A sensor head of about 3 kg turns without end on top of a patrol robot, at 60 rpm. Its spindle runs in two ball bearings, which need a common seat in the robot's top plate.

- Top plate: 5 mm thick, with a 62 mm hole. The part is lowered in from above.
- Bearings: two of 40 × 52 × 7 mm, with a loose ring 17 mm long between their outer rings. All three go in from above.
- Above: a flat retainer, 48 mm inside and 94 mm outside, closes the stack. It has four M4 threads on an 82 mm circle, and its screws come up from under the top plate.
- Below: a lock nut and spring washer on the spindle press on the lower inner ring, so the middle must stay open there.
- A knock of 80 N may hit the head 150 mm above the top bearing.
- 50 a year.

The two bearings must share one axis, so both seats are one 52 mm bore, cut in a single chucking. That makes it a turned part, in 6061-T6.

A lip of 3 mm at the foot, open to 48 mm, stops the lower outer ring and leaves the inner ring free for the nut. Above it the bore is 31 mm deep, exactly two bearings and the spacer, so the stack ends level with the flange and the retainer closes it.

The bearings' middles are then 24 mm apart. A knock of 80 N at 150 mm puts about 80 × 150/24 = 500 N on the lower one.

The spigot is 61.7 mm, 0.3 mm smaller than the plate's hole, and leaves a wall of 4.85 mm round the bearings. The flange is 94 mm wide and 3 mm thick. Its four 4.5 mm holes let the retainer's screws pass, so the same screws clamp retainer, flange and plate.

CAD program (build123d, mm):

```python
"""Turret housing."""

from build123d import *

CLEAR = {3: 3.4, 4: 4.5, 5: 5.5, 6: 6.6, 8: 9}
TURRET_PCD = 82
TURRET_HOUSING, TURRET_HOUSING_BORE = [(61.7, 31), (94, 34)], [(48, 3), (52, 34)]  # H7 seat for two 6808


def ring(pcd, count, start=0, z=0):
    return [Rot(0, 0, start + 360 * k / count) * Pos(pcd / 2, 0, z) for k in range(count)]


def holes(d, depth, places):
    with Locations(*places):
        Hole(d / 2, depth)


def stepped(steps, inside=False, edge=0.5):
    """The outline (r, z) of a stepped shaft or bore, with a lead-in on every edge."""
    points, start, way = [], 0, -1 if inside else 1
    for k, (d, end) in enumerate(steps):
        proud = lambda other: not 0 <= other < len(steps) or way * (d - steps[other][0]) > 2 * edge
        points += [(d / 2 - way * edge, start), (d / 2, start + edge)] if proud(k - 1) else [(d / 2, start)]
        points += [(d / 2, end - edge), (d / 2 - way * edge, end)] if proud(k + 1) else [(d / 2, end)]
        start = end
    return points


def turned(steps, bore=None, groove=None):
    with BuildPart() as blank:
        with BuildSketch(Plane.XZ):
            Polygon(*stepped(steps), *(stepped(bore, True) if bore else [(0, 0), (0, steps[-1][1])])[::-1], align=None)
            if groove:
                d, start, width = groove
                outside = not bore or d - bore[-1][0] > 5
                with Locations((d / 2, start)):
                    Rectangle(4, width, align=(Align.MIN if outside else Align.MAX, Align.MIN), mode=Mode.SUBTRACT)
        revolve(axis=Axis.Z)
    return blank.part


with BuildPart() as housing:
    add(turned(TURRET_HOUSING, TURRET_HOUSING_BORE))
    holes(CLEAR[4], 50, ring(TURRET_PCD, 4))

result = housing.part
```
